Inside a robotic thumb a worm on a gearmotor's shaft must move a toothed rack, and keep it in place when the power is off. All heights are from the gearbox's face. The shaft is 3 mm thick and 10 long, flat on one side (1 mm off its axis) from 1.95 up, with a bush 0.7 high round its foot. The rack's teeth, cut afterwards to match the worm, are 7.5 mm long and work between 0.6 and 16.2, in a bore of 11.8 mm for the worm. A 618/4 bearing (4 × 9 × 2.5) lies from 16.9 to 19.4, and must hold the worm lengthwise both ways against 100 N, since the motor's shaft shouldn't. The motor turns at 150 rpm at its rated 0.034 N·m, and gives up to 0.12 N·m, but far slower; the rack's 8 mm stroke may take 1.2 s, and needs at least 70 N. Volume: 20 a year.

Speed and holding pull against each other. Eight millimetres in 1.2 s at 2.5 turns a second asks for a lead of at least 2.7 mm; a large lead would let the rack drive the worm. One start of 3.141 mm takes 1.0 s. Its lead angle is about 6.5°, which holds while friction stays above 0.11. With a third of the work reaching the rack, the pull is about 80 N at 0.12 N·m. The 1.0 s holds up to the rated torque, which is 2π × 0.034 / 0.00314 / 3 = 23 N at the rack; against 70 N the stroke takes longer than 1.2 s, which misses the need. The worm can stay, but the gearmotor must give way to a stronger one with the same shaft, which turns at 8 / 3.141 / 1.2 × 60 = 127 rpm under 70 × 0.00314 × 3 / 2π = 0.105 N·m. That is 1.4 W, where this one gives 0.5 W at its rated torque; the motor's housing and driver must suit the new one.

The thread is 11 mm outside and 6.5 at the root, which leaves 1.7 mm round the shaft's bore. Its teeth are 2.4 mm thick at the root. Both ends are chamfered to below the root, so no feather edge is left to break.

Resin prints this thread finely, standing upright. The 4 mm journal is then turned, and its end tapped M1.6. A screw and washer clamp the bearing's inner ring on a 5.2 mm collar, which sees 100 / 8.7 = 11.5 MPa. The D bore, 0.1 mm over size, slides on the shaft and passes no thrust to it.

The model, in CadQuery:

```python
"""Thumb worm."""

import math
import cadquery as cq

GLUE_GAP, SETTING = 0.1, 0.2  # on the diameter, round the shaft that slides in the worm's bore; along it, so that the shaft takes no thrust
SMALL_SCREW, PITCH, DRILLED = 1.6, 0.35, 7.2  # the last is the depth of the screw's blind hole
LEAD_IN = 0.3
SHAFT, SHAFT_FLAT, SHAFT_LONG, FLAT_START, BUSH = 3, 1.0, 10, 1.95, 0.7
BEARING_618_4 = (4, 9, 2.5)
OUTER, ROOT, LEAD, CREST, FLANK = 11, 6.5, 3.141, 0.75, 20
START, END, COLLAR_END, TOP = 1.5, 16.4, 16.9, 19.3  # heights above the gearbox face
COLLAR, JOURNAL = 5.2, BEARING_618_4[0]
THUMB_WORM_CHAMFER = (2.4, 1.2)  # deep and long: to under the root, so that the thread runs out in no feather edge


def turn(*corners):
    """Revolves an outline of (radius, height) about the Z axis."""
    return cq.Workplane("XZ").polyline(corners).close().revolve(360, (0, 0), (0, 1))


def groove(low, high):
    """A section swept along one turn of a right-hand helix, repeated at every lead."""
    slope, inner, outer, middle = math.tan(math.radians(FLANK)), ROOT / 2, OUTER / 2 + 0.1, LEAD / 2
    half = lambda r: middle - CREST / 2 - (OUTER / 2 - r) * slope
    one = (
        cq.Workplane("XZ")
        .polyline([(inner, middle - half(inner)), (outer, middle - half(outer)), (outer, middle + half(outer)), (inner, middle + half(inner))])
        .close()
        .sweep(cq.Wire.makeHelix(LEAD, LEAD, OUTER / 2), isFrenet=True, transition="transformed", clean=False)
    )
    return [one.translate((0, 0, k * LEAD)) for k in range(math.floor(low / LEAD) - 1, math.ceil(high / LEAD) + 1)]


crest, journal, (deep, long) = OUTER / 2, JOURNAL / 2, THUMB_WORM_CHAMFER
part = turn((0, START), (crest - deep, START), (crest, START + long), (crest, END - long), (crest - deep, END), (0, END))
for one in groove(START, END):
    part = part.cut(one, clean=False)

foot = BUSH + SETTING
part = part.union(cq.Workplane("XY", origin=(0, 0, foot)).circle((ROOT - 0.6) / 2).extrude(START - foot))
part = part.union(
    turn((0, END), (COLLAR / 2, END), (COLLAR / 2, COLLAR_END), (journal, COLLAR_END), (journal, TOP - LEAD_IN), (journal - LEAD_IN, TOP), (0, TOP))
)

# A bore with a lead-in chamfer at its mouth.
bore = (SHAFT + GLUE_GAP) / 2
seat_end = FLAT_START + SETTING
part = part.cut(turn((0, foot), (bore + LEAD_IN, foot), (bore, foot + LEAD_IN), (bore, seat_end), (0, seat_end)))

# A round section with a flat on its +x side.
flat = SHAFT_FLAT + GLUE_GAP / 2
half_flat = math.sqrt(bore**2 - flat**2)
part = part.cut(
    cq.Workplane("XY", origin=(0, 0, FLAT_START))
    .moveTo(flat, half_flat)
    .threePointArc((-bore, 0), (flat, -half_flat))
    .close()
    .extrude(SHAFT_LONG + 2 * SETTING - FLAT_START)
)

# A drilled hole that ends in the drill's point.
core = (SMALL_SCREW - PITCH) / 2  # printed at the core's size, and tapped
floor = TOP - DRILLED
part = part.cut(turn((0, TOP), (core, TOP), (core, floor), (0, floor - 0.6 * core)))

result = part
```
